This is the load-bearing frame of a humanoid's left thigh. Origin at the hip's centre; x outward, y rearward, z up.

- Hip hub: flat face at z = −47, M5 threads at x = ±13, y = ±22.5, dowels (4 mm) at y = ±25.
- Knee drive: axis along x at z = −100. Nose 72 mm across from x = 1 to 8, seat at x = 8, six M4 on 82 mm. From the seat outward its case is 90 mm across. Its crank turns at x < 0.
- A rod runs from crank to shank at x = −16.5 to −8.5. Its lower pin, with a 14.4 mm spacer, stands at y = −11, z = −410 when the leg is straight.
- An 8 mm cheek plate lies on x = −24 and holds the crank's outer bearing.
- Knee pin: 16 mm, pressed in at z = −440, between x = −8 and 8.
- Hip yoke: a 96 mm ring round the y axis, from y = 43 to 50. The thigh yaws 90° either way beneath it.
- Covers: they stand on four M3 spacers at x = 20, y = −17 and 13, z = −195 and −285.
- Cables: one of 4.3 mm comes down the hub's axis and goes out over the drive. Two clips at x = 20 hold one of 3.3 mm, with M3 screws at y = 6, z = −240 and y = −4, z = −362.

Loads: 133 N m sideways at the drive, rod pull up to 13.7 kN, landing 1.9 kN. Light weight matters. 150 a year.

One weak place is the ring round the drive. It can be only 7 mm thick, and it has 12 mm of metal on each side of the bore. Alone, 133 N m sideways would give 133,000 / 196 = 680 MPa, more than 7075 bears. So I extend the head inward to x = −24 and let the cheek plate close a box. The two plates are 32.5 mm apart and carry the moment as 4.1 kN of push and pull: about 40 MPa where the drive's screw heads sink into the ring.

- The frame is milled from 7075 plate. At this volume a casting tool wouldn't pay.
- The cheek's seats, two ribs at the head and a foot lower down, lie in one plane and are faced in one pass. Four M5 and four dowels hold it.
- Below the drive the beam has four pockets with a 3.5 mm floor, to save weight.
- Its inner face lies at x = −7.5, 1 mm clear of the rod.
- A notch above the knee clears the rod's pin and spacer when the leg is straight. With the box closed, this is the weakest place: 21.2 × 17.5 mm of the beam is left. The rod's 13.7 kN comes back through the knee pin 13.75 mm inward and 7.3 mm forward of the middle of that, which gives 37 + 174 + 77 = 288 MPa. The 133 N m, if it reaches the knee in full, adds 123, and the landing's 1.9 kN, through the same pin, 18. Together that is 429 MPa, and 7075 plate this thick bears about 460. That is why beam and notch reach out to x = 10 from z = −372 to −424: if they ended at x = 8, as the metal round the knee pin does, it would be 510 MPa.
- The head's ribs are hollowed to 91 mm across round the drive. Its case is 90 mm, and a hollow of the same size would leave it no clearance to go in.

The model, in CadQuery:

```python
"""Left thigh frame. Its head is ribbed across, and makes a box with the cheek: the two take the leg's sideways moment as push and pull."""

import math
import cadquery as cq

PITCH = {2: 0.4, 2.5: 0.45, 3: 0.5, 4: 0.7, 5: 0.8, 6: 1.0, 8: 1.25}  # ISO 261 coarse
CLEAR = {2: 2.4, 2.5: 2.9, 3: 3.4, 4: 4.5, 5: 5.5, 6: 6.6, 8: 9.0}  # ISO 273 medium
HEAD = {2: 3.8, 2.5: 4.5, 3: 5.5, 4: 7.0, 5: 8.5, 6: 10.0, 8: 13.0}  # ISO 4762
LEAD = 0.4  # lead-in chamfer
DOWEL, LARGE_DOWEL = (4, 10), (5, 12)  # ISO 2338 m6: diameter, length

# The large joint module
CASE_D = 90
NOSE_D = 72
PLATE = 7  # thickness of the frame that it is bolted to
MOUNT_CIRCLE = 82
MOUNT_M = 4
RING_R = CASE_D / 2 + MOUNT_M - 1

JOINT_GAP = 1  # between a frame or a module's nose and the link that turns on it
BOLTS = 6
THIGH = 440
YAW_FACE = -34
ADAPTER_T = 13
ADAPTER_BOLT = (13, 22.5)
ADAPTER_DOWEL = 25
KNEE_DRIVE_Z = -100
KNEE_CRANK = 32
KNEE_CRANK_ANGLE = 110
KNEE_HUB = 8
KNEE_BEAM = 10  # how far out the beam reaches beside the notch for the rod's pin
KNEE_SEAT_D = 16
ROD_SPACER_D = 14.4
THIGH_CHEEK = (24, 32)
THIGH_FLANGE_T, THIGH_HEAD, CHEEK_FOOT = 6.5, (30.5, 39, -69), (0, 22, -197, -149)  # the head's two ribs: y, y, lowest z; the foot: y, y, z, z
THIGH_SIDE = 20
THIGH_RIBS = (-195, -285)
THIGH_SEAM = -2


def polar(r, angle, u=0.0, v=0.0):
    return u + r * math.cos(math.radians(angle)), v + r * math.sin(math.radians(angle))


def disc(x0, x1, d, u=0.0, v=0.0):
    return cq.Workplane("YZ", origin=(x0, u, v)).circle(d / 2).extrude(x1 - x0)


def outline(x0, x1, *corners):
    """A plate from x0 to x1 through corners (y, z)."""
    return cq.Workplane("YZ", origin=(x0, 0, 0)).polyline(corners).close().extrude(x1 - x0)


def rect(x0, x1, u0, u1, v0, v1):
    return cq.Workplane("YZ", origin=(x0, (u0 + u1) / 2, (v0 + v1) / 2)).rect(u1 - u0, v1 - v0).extrude(x1 - x0)


def lobes(x0, x1, *circles):
    """A plate drawn tight round circles (u, v, radius), anticlockwise; a negative radius is a hollow."""
    spans = []
    for (u0, v0, r0), (u1, v1, r1) in zip(circles, circles[1:] + circles[:1]):
        out = math.degrees(math.atan2(v1 - v0, u1 - u0) - math.acos((r0 - r1) / math.hypot(u1 - u0, v1 - v0)))
        spans.append((polar(r0, out, u0, v0), polar(r1, out, u1, v1)))
    profile = cq.Workplane("YZ", origin=(x0, 0, 0)).moveTo(*spans[0][0])
    for (_, b), (c, _) in zip(spans, spans[1:] + spans[:1]):
        profile = profile.lineTo(*b).tangentArcPoint(c, relative=False)
    return profile.close().extrude(x1 - x0)


def tapped(body, places, m, depth):
    """Blind threads, drilled three pitches deeper than they are tapped."""
    body = body.pushPoints(places).hole(m, depth)
    return body.pushPoints(places).hole(m - PITCH[m], depth + 3 * PITCH[m])


def dowel_holes(body, places, dowel, through=0):
    """Reamed holes for dowels, which stand half in each of two pieces."""
    d, length = dowel
    depth = through or length / 2 + 1
    tip = cq.Solid.makeCone(d / 2, 0, 0.3 * d, cq.Vector(0, 0, -depth), cq.Vector(0, 0, -1))
    body = body.pushPoints(places).hole(d, depth)
    return body.pushPoints(places).cutEach(lambda loc: tip.moved(loc), True)


def whole(half):
    """Corners of one half, and their mirror images."""
    return [*half, *((-u, v) for u, v in half[::-1])]


CLIP_FOOT = 8
THIGH_TOP = YAW_FACE - ADAPTER_T
KNEE_LEVER = polar(KNEE_CRANK, KNEE_CRANK_ANGLE)
# On the outer side: y, z
THIGH_PILLARS = [(THIGH_SEAM + y, z) for y in (-15, 15) for z in THIGH_RIBS]
THIGH_CLIPS = [(-2 + CLIP_FOOT, -240), (4 - CLIP_FOOT, -362)]
# On the cheek's seats: z, y
HEAD_SCREWS, HEAD_DOWELS = ([(z, y) for y in (-half, half)] for half, z in ((33.5, -54.5), (34.5, -64)))
FOOT_SCREWS, FOOT_DOWELS = ([(z, sum(CHEEK_FOOT[:2]) / 2) for z in heights] for heights in ((-156, -190), (-167, -179)))

flange, ring, (near, far, low) = THIGH_TOP - THIGH_FLANGE_T, (JOINT_GAP, JOINT_GAP + PLATE), THIGH_HEAD
head = (
    outline(-THIGH_CHEEK[0], THIGH_SIDE, *whole([(far, THIGH_TOP), (far, low), (near, low), (near, flange)]))
    .edges("|X").edges(">>Z[-2]").fillet(3.2)
    .cut(disc(-THIGH_CHEEK[0], THIGH_SIDE, CASE_D + 1, 0, KNEE_DRIVE_Z))  # 0.5 clear of the drive's case
)

frame = lobes(-KNEE_HUB, THIGH_SIDE, (0, KNEE_DRIVE_Z, RING_R), (-67, -178, -40), (0, -THIGH, 17), (65, -178, -40))
for x0, x1 in ((-KNEE_HUB, ring[0]), (ring[1], THIGH_SIDE)):
    frame = frame.cut(disc(x0, x1, 2 * RING_R + 0.2, 0, KNEE_DRIVE_Z))
    frame = frame.cut(rect(x0, x1, -60, 60, KNEE_DRIVE_Z - 43, 0))
frame = (
    frame
    .cut(rect(KNEE_BEAM, THIGH_SIDE, -40, 40, -THIGH - 20, -THIGH + 68))
    .cut(rect(KNEE_HUB, THIGH_SIDE, -40, 40, -THIGH - 20, -THIGH + 16))  # round the knee pin
    .union(outline(*ring, *whole([(far, flange), (far, low), (41, KNEE_DRIVE_Z + 24)])))
    .union(head)
)
for side in (-1, 1):  # relieved where it swings under the hip's yoke
    frame = frame.cut(outline(-THIGH_CHEEK[0], THIGH_SIDE, (side * 30, THIGH_TOP), (side * far, THIGH_TOP), (side * far, THIGH_TOP - 2.5)))
frame = (
    frame
    .cut(lobes(-KNEE_HUB, KNEE_BEAM, (KNEE_LEVER[0], KNEE_LEVER[1] - THIGH, ROD_SPACER_D / 2 + 0.5), (-30, KNEE_LEVER[1] - THIGH - 8, 11)))  # for the rod's pin
    .cut(rect(-KNEE_HUB, 0.5 - KNEE_HUB, -60, 60, 14 - THIGH, KNEE_DRIVE_Z))  # 1 clear of the rod
    .union(rect(-THIGH_CHEEK[0], 0, *CHEEK_FOOT).edges("|X").fillet(6))  # the cheek's lower seat, faced in one pass with the head's
    .cut(rect(ring[1], THIGH_SIDE, -6, 6, flange, THIGH_TOP))  # cable way
)
for top, bottom, front, back in ((-154, -187, -22, -2), (-203, -233, -20, 18), (-247, -277, -18, 16), (-293, -354, -15, 14)):
    frame = frame.cut(rect(4 - KNEE_HUB, THIGH_SIDE, front, back, bottom, top).edges("|X").fillet(8.5))

# The pilot bore and sunk bolt circle that take the module's case
frame = (
    frame
    .copyWorkplane(cq.Workplane("YZ", origin=(ring[1], 0, KNEE_DRIVE_Z)))
    .pushPoints([(0, 0)])
    .cskHole(NOSE_D, NOSE_D + 2 * LEAD, 90, PLATE)
    .copyWorkplane(cq.Workplane("ZY", origin=(ring[0], 0, KNEE_DRIVE_Z)))
    .polarArray(MOUNT_CIRCLE / 2, 0, 360, BOLTS)
    .cboreHole(CLEAR[MOUNT_M], HEAD[MOUNT_M] + 0.6, MOUNT_M + 0.2, PLATE)
)
frame = (
    frame
    .copyWorkplane(cq.Workplane("YZ", origin=(KNEE_HUB, 0, -THIGH)))
    .pushPoints([(0, 0)])
    .cskHole(KNEE_SEAT_D, KNEE_SEAT_D + 2 * LEAD, 90, 2 * KNEE_HUB)
)

top_face = cq.Workplane("XY", origin=(0, 0, THIGH_TOP))
frame = (
    frame
    .copyWorkplane(top_face)
    .rarray(2 * ADAPTER_BOLT[0], 2 * ADAPTER_BOLT[1], 2, 2)
    .hole(CLEAR[5], THIGH_FLANGE_T)
)
frame = dowel_holes(frame.copyWorkplane(top_face), [(0, -ADAPTER_DOWEL), (0, ADAPTER_DOWEL)], DOWEL, THIGH_FLANGE_T)

cheek_seat = cq.Workplane("ZY", origin=(-THIGH_CHEEK[0], 0, 0))
frame = tapped(frame.copyWorkplane(cheek_seat), HEAD_SCREWS + FOOT_SCREWS, 5, 14)
frame = dowel_holes(frame.copyWorkplane(cheek_seat), HEAD_DOWELS + FOOT_DOWELS, LARGE_DOWEL)

outer_side = cq.Workplane("YZ", origin=(THIGH_SIDE, 0, 0))
frame = tapped(frame.copyWorkplane(outer_side), THIGH_PILLARS + THIGH_CLIPS, 3, 7)

result = frame
```
